In the rotary joint of a water-jet robot, a soft plastic seal holds 260 MPa round a turning steel stem. Without support the pressure would squeeze it out along the stem. Design the disc that supports it, for 200 robots a year.

- Stem: hardened, 6 mm diameter, about 1,300 rpm.
- Seal: 12 mm outside, 8 mm long, pressing on the disc's upper face with 22 kN.
- Recess below the seal: 14 mm diameter, 3 mm deep.
- Under the disc, a flat steel nut with a 6.5 mm bore takes the load and closes the recess.
- Recess and stem may be slightly off centre to each other.
- Water that leaks past is the only lubricant.

The gaps that the disc leaves decide how long the seal lasts. The bore is reamed to 6.03 mm, so only 0.015 mm is open all round the stem. So close a bore will touch the stem now and then, at 0.4 m/s and with only water between them. Phosphor bronze runs on hardened steel in that state without seizing.

If the recess also guided the disc, any error of centring would press it against the stem. The outside is therefore 13.7 mm in a 14 mm recess. The disc floats by 0.15 mm each way and centres itself on the stem.

It is 2.99 mm thick in a 3 mm recess, so the nut closes without pinching it while the pressure is off. But the pressure sets the disc down on the nut, and its end play then stands open above it, round the seal's outer edge. A play of 0.04 mm would be over twice the gap at the stem, and the plastic could creep out there. So the play is only 0.01 mm. As recesses differ by more than that, each disc is made 0.01 mm thinner than the measured depth of its own recess, and stays with that housing. Under pressure, 22 kN rests on the 114 mm² that overlap the nut, about 190 MPa, which hard-drawn bronze bears.

The disc is turned and reamed from bar in one chucking, parted off, faced and lapped to that thickness.

The part in FreeCAD (millimetres):

```python
"""Backup disc. Keeps the pressure seal from being squeezed out along the stem. It floats in its recess, and so centres itself on the stem"""

import FreeCAD as App
import Part
from FreeCAD import Vector

FIT = 0.01  # end play; each disc is lapped to suit the measured depth of its own recess
DISC_D = 14
DISC_T = 3
DISC_BORE = 6.03
DISC_FLOAT = 0.3

r, top = (DISC_D - DISC_FLOAT) / 2, DISC_T - FIT
disc = Part.makeCylinder(r, top).cut(Part.makeCylinder(DISC_BORE / 2, top))

result = disc
Part.show(result)
```
